- The small gear of a two-part gear in a servo. It runs on a fixed 2 mm hardened pin and carries its wheel too.
- Heights are from its lower end.
- Its wheel has a steel hub 2.2 mm thick, from 0 to 2.2. It brings 0.25 N·m, and its tooth force of 34 N acts at -3.05.
- It drives a wheel of 36 teeth, module 0.4, 20°, shift -0.45, at 9.2 mm centres, height 2.7 to 5.1, with 125 N. The reduction is 3.6:1. This force points opposite to the 34 N.
- The pair must not tilt on the pin.
- A thrust bush above can be placed to suit, up to height 7.5.
- About 780 rpm, reversing, greased
- Bores this small cannot be honed here.
- 30,000 a year

Tilting decides the length. The two opposed forces add up to 91 N acting at (125 × 3.9 + 34 × 3.05) / 91 = 6.5 mm. A pinion that ended with its mesh, at 5.1 mm, would cock on the pin, so I run it on to 6.7 mm and the bore reaches the resultant.

The ratio asks for 10 teeth, shifted by +0.4 against undercut, 5.12 mm over the tips. With a form factor of 0.3 the teeth see 125 / (2.4 × 0.4 × 0.3) = 430 MPa, hence case-hardened steel.

The teeth are hobbed over the whole length. Over the lower 2.2 mm they are turned down to 4.3 mm, and this stub keys into the wheel. A taper at its end starts the press. The bore is reamed to 2.03 mm before hardening, the least play that allows for the quench, and chamfers at both ends hold grease. That leaves nothing for the press, which closes the bore in the stub. So the stub is masked against carburising and stays soft enough to ream: once the wheel is on, its bore is reamed to 2.03 mm again from the open end, and the whole bore is gauged.

The model, in build123d:

```python
"""Second pinion."""

import math
from build123d import *

LEAD_IN = 0.3
PINION_2 = (0.4, 10, 0.4, 0.02)
PRESSURE_ANGLE = 20
PINION_2_FACE = 4.5  # it runs on above the wheel that it drives, so that its bore reaches the line of the two tooth forces' resultant
STAR_2 = (3.5, 4.3)
EDGE, BORE_EDGE = 0.1, 0.15  # chamfers of the small turned pieces; those of the bores hold grease
DOME_ROOF = 2.2
PINION_BORE = 2.03  # too small to hone, so reamed before hardening, with the least play that the quench allows


def polar(radius, degrees):
    return radius * math.cos(math.radians(degrees)), radius * math.sin(math.radians(degrees))


def tip_d(gear):
    module, teeth, shift, _ = gear
    return module * (teeth + 2 + 2 * shift)


def root_d(gear):
    module, teeth, shift, _ = gear
    return module * (teeth - 2.5 + 2 * shift)


def flank(gear, inner_d, outer_d, angle=PRESSURE_ANGLE):
    """An involute flank as (radius, degrees from the tooth's middle), from the root outward."""
    module, teeth, shift, thinning = gear
    alpha = math.radians(angle)
    base = module * teeth / 2 * math.cos(alpha)
    half = (math.pi / 2 + 2 * shift * math.tan(alpha) - thinning / module) / teeth + math.tan(alpha) - alpha
    radii = [(inner_d + (outer_d - inner_d) * k / 5) / 2 for k in range(6)]
    rolls = [math.sqrt(max((r / base) ** 2 - 1, 0)) for r in radii]
    return [(r, math.degrees(half - t + math.atan(t))) for r, t in zip(radii, rolls)]


def toothed(gear, inner_d=None, outer_d=None, **form):
    """The outline of a spur gear, with a tooth on +x; its tips end just outside the blank."""
    side = flank(gear, inner_d or root_d(gear), outer_d or tip_d(gear) + 0.04, **form)
    (root, root_half), (tip, tip_half), pitch = side[0], side[-1], 360 / gear[1]
    with BuildSketch() as outline:
        with BuildLine():
            for middle in (k * pitch for k in range(gear[1])):
                Spline([polar(r, middle - a) for r, a in side])
                ThreePointArc(*(polar(tip, middle + a) for a in (-tip_half, 0, tip_half)))
                Spline([polar(r, middle + a) for r, a in reversed(side)])
                ThreePointArc(*(polar(root, middle + a) for a in (root_half, pitch / 2, pitch - root_half)))
        make_face()
    return outline.sketch


def half_section(points):
    """A turned piece's section from (diameter, z) corners."""
    with BuildSketch(Plane.XZ) as section:
        with BuildLine():
            Polyline([(d / 2, z) for d, z in points], close=True)
        make_face()
    return section.sketch


def pinion_blank(gear, face, star=None, stub=0):
    """(diameter, z) corners of a pinion's outside before hobbing; the stub that goes into the wheel is at z = 0, and tapers to start in it."""
    tip, top = tip_d(gear), stub + face
    foot = [(star[1] - 2 * LEAD_IN, 0), (star[1], LEAD_IN), (star[1], stub), (tip, stub)] if star else [(tip - 2 * EDGE, 0), (tip, EDGE)]
    return [*foot, (tip, top - EDGE), (tip - 2 * EDGE, top)]


gear = PINION_2
face = PINION_2_FACE
star = STAR_2
stub = DOME_ROOF

top, mouth = stub + face, PINION_BORE + 2 * BORE_EDGE
bore = [(mouth, top), (PINION_BORE, top - BORE_EDGE), (PINION_BORE, BORE_EDGE), (mouth, 0)] if star else [(0, top), (0, 0)]
with BuildPart() as part:
    revolve(half_section(pinion_blank(gear, face, star, stub) + bore), Axis.Z)
    extrude(toothed(gear), amount=top, mode=Mode.INTERSECT)

result = part.part
```
